This part closes a servo motor's rear end and carries the shaft's rear bearing. Datum: shaft axis and rear joint face, z = 0, +z forward. The case is 80 square, corners cut back to walls 26 from the axis and R39.5. The encoder cover's 74 bore meets it at z = 0, the stator housing's 74 bore at z = 8; a 1.5 mm O-ring seals each. A 6202 bearing (35 x 11) lies at z = 6.5 to 17.5 and must slide; a washer behind it pushes 47 N, and it bears 86 N sideways. The shaft runs on through this part to the encoder, with a neck 14 across from z = 1 to 5.5. M4 tie bolts pass at (22, -35.8), and M4 cover screws end here at (-22, -35.8), both repeated every quarter turn. The encoder hangs on M3 screws at (±28, 0), seated at z = -0.5; otherwise stay above z = 1.5 inside radius 33. Beyond radius 22.5 stay below z = 12.2. 85 °C, splashed; 50,000 a year.

Two spigots, a bearing seat and ten screw holes in one shallow part suit a die casting in A380, turned from both sides where it fits and painted outside. The spigots are 73.96 across and 4 long. Their grooves have a 71.6 root, which leaves the O-ring 1.2 mm and squeezes it a fifth. All M4 holes lie 42 from the axis, outside the seals.

The bearing seat is 35.02, so the outer ring can slide, and its floor at z = 5 leaves the washer 1.5 mm. The load is small, so the web is only 3 thick, with six ribs 2.5 wide up to z = 10 between boss and rim. The encoder's two M3 threads stand on ribs, in bosses of the same height, and so get 10.5 mm of length. Their pads reach down to z = -0.5, while the web stays at z = 2, clear of the encoder.

The model, in build123d:

```python
"""Rear shield."""

import math
from build123d import *

FRAME = 80
COVER_H = 30
REAR_T = 8
RECESS_WALL, RECESS_R, RECESS_EDGE_R, RECESS_ROOT_R = 26, 39.5, 2.5, 1  # corner recesses, for the mounting screws
DRAFT, CORE_DRAFT, STOCK, LEAD_IN = 1, 3, 0.5, 0.5  # degrees outside and inside; machining stock; chamfers
TIE_AT, COVER_SCREW_AT = (22, -35.8), (-22, -35.8)  # each four times, in a pinwheel
SPIGOT_D, SPIGOT_L, SPIGOT_INNER_R = 73.96, 4, 34
GROOVE_D = 71.6
GROOVE_W = 2
GROOVE_AT = 0.6
M4_CLEAR = 4.5
REAR_BEARING = (15, 35, 11)
REAR_WEB, REAR_BOSS_R, REAR_BOSS_H, REAR_HOLE_D = (2, 5), 21, 17.5, 17  # from the rear shield's rear face
REAR_RIB_W = 2.5
REAR_RIB_H = 10
REAR_FLOAT = 0.02
ENCODER_Z = 18
ENCODER_H = 11.2
SPRING_T = 0.3
SPRING_SCREW_R = 28
PAD_D = 7
SPRING_Z = ENCODER_Z + ENCODER_H
UP = (Align.CENTER, Align.CENTER, Align.MIN)
DOWN = (Align.CENTER, Align.CENTER, Align.MAX)


def slope(degrees):
    return math.tan(math.radians(degrees))


def polar(radius, degrees):
    return radius * math.cos(math.radians(degrees)), radius * math.sin(math.radians(degrees))


def pinwheel(at, z=0):
    """The same place on each of the case's four sides."""
    return [Rot(0, 0, 90 * k) * Pos(*at, z) for k in range(4)]


def both_sides(at, z=0):
    return [(side * at[0], at[1], z) for side in (-1, 1)]


def half_section(points):
    """A closed outline of (radius, z), to revolve about Z."""
    with BuildSketch(Plane.XZ) as section:
        Polygon(*points, align=None)
    return section.sketch


def case_outline(z):
    """The square of the case with its four corner recesses."""
    with BuildSketch(Plane.XY.offset(z)) as outline:
        Rectangle(FRAME, 2 * RECESS_WALL)
        Rectangle(2 * RECESS_WALL, FRAME)
        Circle(RECESS_R)
        roots = [v for v in outline.vertices() if math.hypot(v.X, v.Y) < FRAME / 2]
        fillet(roots, RECESS_ROOT_R)
        fillet([v for v in outline.vertices() if math.hypot(v.X, v.Y) > FRAME / 2 + 5], RECESS_EDGE_R)
    return outline.sketch


def spigot_cut(z, way):
    """What the lathe takes off round a spigot with its O-ring groove; the spigot points from z along way."""
    r, root, end, out = SPIGOT_D / 2, GROOVE_D / 2, SPIGOT_L, FRAME
    points = [(out, 0), (r, 0), (r, GROOVE_AT), (root, GROOVE_AT), (root, GROOVE_AT + GROOVE_W), (r, GROOVE_AT + GROOVE_W),
              (r, end - LEAD_IN), (r - LEAD_IN, end), (SPIGOT_INNER_R - 1, end), (SPIGOT_INNER_R - 1, end + 1), (out, end + 1)]
    return half_section([(radius, z + way * h) for radius, h in points])


def rib_pocket(inner_r, outer_r, rib_w, z, turn):
    """One of six pockets between a bearing boss, the rim and two ribs."""
    with BuildSketch(Plane.XY.offset(z).rotated((0, 0, turn))) as pocket:
        Circle(outer_r)
        Circle(inner_r, mode=Mode.SUBTRACT)
        apex = polar(rib_w, 30)
        far = [(apex[0] + x, apex[1] + y) for x, y in (polar(FRAME, 0), polar(FRAME, 60))]
        Polygon(apex, *far, align=None, mode=Mode.INTERSECT)
        fillet(pocket.vertices(), 1.9)
    return pocket.sketch


def cored(diameter, depth):
    """The tapered hole that a core pin leaves, from z = 0 down."""
    with BuildPart() as pin:
        Cone(diameter / 2 - depth * slope(CORE_DRAFT / 2), diameter / 2, depth, align=DOWN)
    return pin.part


def rear_shield_casting():
    """As it leaves the die; z = 0 is the finished rear face, and the die parts just above the front one."""
    top, spigot_r, seat_r = REAR_T + STOCK, SPIGOT_D / 2, REAR_BEARING[1] / 2 - 0.3
    spigot_top, spigot_end, boss_top = top + SPIGOT_L, -STOCK - SPIGOT_L, REAR_BOSS_H + STOCK
    inner, pad = SPIGOT_INNER_R, SPRING_Z + SPRING_T - COVER_H
    with BuildPart() as pocket:
        extrude(rib_pocket(REAR_BOSS_R + 0.3, inner - 0.3, REAR_RIB_W, REAR_RIB_H, 0), REAR_WEB[1] - REAR_RIB_H, taper=CORE_DRAFT)
        fillet(pocket.faces().sort_by(Axis.Z)[0].edges(), 1.2)
    with BuildPart() as casting:
        extrude(case_outline(top), -top - STOCK, taper=DRAFT)
        revolve(half_section([(0, spigot_end), (spigot_r + 0.3, spigot_end), (spigot_r + STOCK, -STOCK), (spigot_r + STOCK, top),
                              (spigot_r + 0.3, spigot_top), (inner, spigot_top), (inner - 0.15, REAR_RIB_H), (REAR_BOSS_R + 0.15, REAR_RIB_H),
                              (REAR_BOSS_R - 0.25, boss_top), (0, boss_top)]), Axis.Z)
        with PolarLocations(0, 6):
            add(pocket.part, mode=Mode.SUBTRACT)
        hole_r, floor = REAR_HOLE_D / 2 - 0.3, REAR_WEB[1] + STOCK
        revolve(half_section([(0, spigot_end), (inner, spigot_end), (inner - 0.35, REAR_WEB[0] - 1), (inner - 1.35, REAR_WEB[0]), (hole_r - 0.2, REAR_WEB[0]),
                              (hole_r, floor), (seat_r - 0.55, floor), (seat_r, boss_top), (0, boss_top)]), Axis.Z, mode=Mode.SUBTRACT)
        with Locations(*both_sides((SPRING_SCREW_R, 0), pad)):  # pads for the encoder's spring plate
            Cone(PAD_D / 2, PAD_D / 2 + 0.2, REAR_WEB[0] + 1 - pad, align=UP)
        with Locations(*both_sides((SPRING_SCREW_R, 0), REAR_WEB[0] + 1)):  # their bosses, as high as the ribs that the threads pass through
            Cone(PAD_D / 2, PAD_D / 2 - 0.4, REAR_RIB_H - REAR_WEB[0] - 1, align=UP)
        with Locations(*pinwheel(TIE_AT, top)):
            add(cored(M4_CLEAR - 0.6, top + STOCK), mode=Mode.SUBTRACT)
    return casting.part


seat_r, hole = (REAR_BEARING[1] + REAR_FLOAT) / 2, REAR_HOLE_D / 2
with BuildPart() as shield:
    add(rear_shield_casting())
    revolve(spigot_cut(REAR_T, 1), Axis.Z, mode=Mode.SUBTRACT)
    revolve(spigot_cut(0, -1), Axis.Z, mode=Mode.SUBTRACT)
    # the rear bearing floats in this seat
    revolve(half_section([(0, 0), (hole, 0), (hole, REAR_WEB[1]), (seat_r, REAR_WEB[1]), (seat_r, REAR_BOSS_H - LEAD_IN), (seat_r + LEAD_IN, REAR_BOSS_H),
                          (FRAME, REAR_BOSS_H), (FRAME, REAR_BOSS_H + 1), (0, REAR_BOSS_H + 1)]), Axis.Z, mode=Mode.SUBTRACT)
    with Locations(*pinwheel(TIE_AT)):
        Hole(M4_CLEAR / 2)
    with Locations(*pinwheel(COVER_SCREW_AT)):  # M4
        Hole(4 / 2)
    with Locations(*both_sides((SPRING_SCREW_R, 0))):  # M3
        Hole(3 / 2)

result = shield.part
```
